An upright mist pipe stands on a sprayer's tank and must pull out by hand. This part connects the two without leaks, and also holds down the tank's loose top panel.

Heights are from the panel's top face:
- Tank socket: 82 mm bore, 34 mm deep, with a lead-in for a sealing ring at its mouth.
- Panel: 2 mm thick, with an 86 mm hole round the socket.
- Pipe: PVC, 75 mm outside, 70.4 mm bore, 500 mm long, with four nozzles on top; about 0.7 kg in all. Its end has a 15 degree lead-in.
- O-rings in stock: 75 × 2.5 mm.
- Mist rises inside, and condensate runs back down.
- Both joints must come apart without tools.

We need 200 a year.

Both joints are plug-in fits, each sealed by one O-ring. A spigot of 81.8 mm enters the tank 32 mm deep, 2 mm short of the socket's floor, so that the flange seats first. The flange is 118 mm across and overlaps the panel by 16 mm all round.

The pipe stands in a 75.3 mm bore, 49 mm deep, which steadies its 500 mm. It rests on a ledge with a 70 mm opening.

The pipe's ring groove is 79.2 mm across and squeezes the 2.5 mm cord by 0.4 mm. The outer groove is 78 mm across and squeezes by 0.5 mm. It lies below the ledge, where 4 mm of wall remain behind it; beside the pipe's bore there would be only 1.35 mm.

Above the flange the body tapers to 84 mm. It is turned from PVC, which stands the disinfectant.

The part in CadQuery (millimetres):

```python
"""Pipe collar."""

import cadquery as cq

SOCKET_D = 82
COLLAR_D, COLLAR_NECK, COLLAR_H, COLLAR_RIM, COLLAR_SPIGOT, COLLAR_LEDGE = 118, 84, 26, 5, 32, 9
RING_Z, RING_GROOVE_D, RING_GROOVE_W = 14, 79.2, 3.4  # for an O-ring 75 x 2.5 round the pipe
SPIGOT_D, SPIGOT_RING_Z, SPIGOT_GROOVE_D = SOCKET_D - 0.2, -27, 78  # for another in the tank's socket
PIPE_D = 75
PIPE_PLAY = 0.3


def rod(d, z0, z1):
    return cq.Workplane("XY", origin=(0, 0, z0)).circle(d / 2).extrude(z1 - z0)


def spun(*outline):
    """Half the section of a round piece, as (radius, z)."""
    return cq.Workplane("XZ").polyline(outline).close()


def make_ring(outside, bore, length):
    """A plain ring, which here cuts the spigot's O-ring groove."""
    return cq.Workplane("XY").circle(outside / 2).circle(bore / 2).extrude(length)


COLLAR_OUTLINE = [
    (SPIGOT_D / 2 - 0.6, -COLLAR_SPIGOT),
    (SPIGOT_D / 2, -COLLAR_SPIGOT + 2),
    (SPIGOT_D / 2, 0),
    (COLLAR_D / 2, 0),
    (COLLAR_D / 2, COLLAR_RIM),
    (COLLAR_NECK / 2, COLLAR_H),
]
COLLAR_BORE = (PIPE_D + PIPE_PLAY) / 2
COLLAR_INSIDE = [
    (COLLAR_BORE + 0.8, COLLAR_H),
    (COLLAR_BORE, COLLAR_H - 2),
    (COLLAR_BORE, COLLAR_LEDGE - COLLAR_SPIGOT),
    (35, COLLAR_LEDGE - COLLAR_SPIGOT),
    (35, -COLLAR_SPIGOT),
]

result = (
    spun(*COLLAR_OUTLINE, *COLLAR_INSIDE)
    .revolve(360, (0, 0, 0), (0, 1, 0))
    .cut(rod(RING_GROOVE_D, RING_Z - RING_GROOVE_W / 2, RING_Z + RING_GROOVE_W / 2))
    .cut(
        make_ring(COLLAR_D, SPIGOT_GROOVE_D, RING_GROOVE_W)
        .translate((0, 0, SPIGOT_RING_Z - RING_GROOVE_W / 2))
    )
)
```
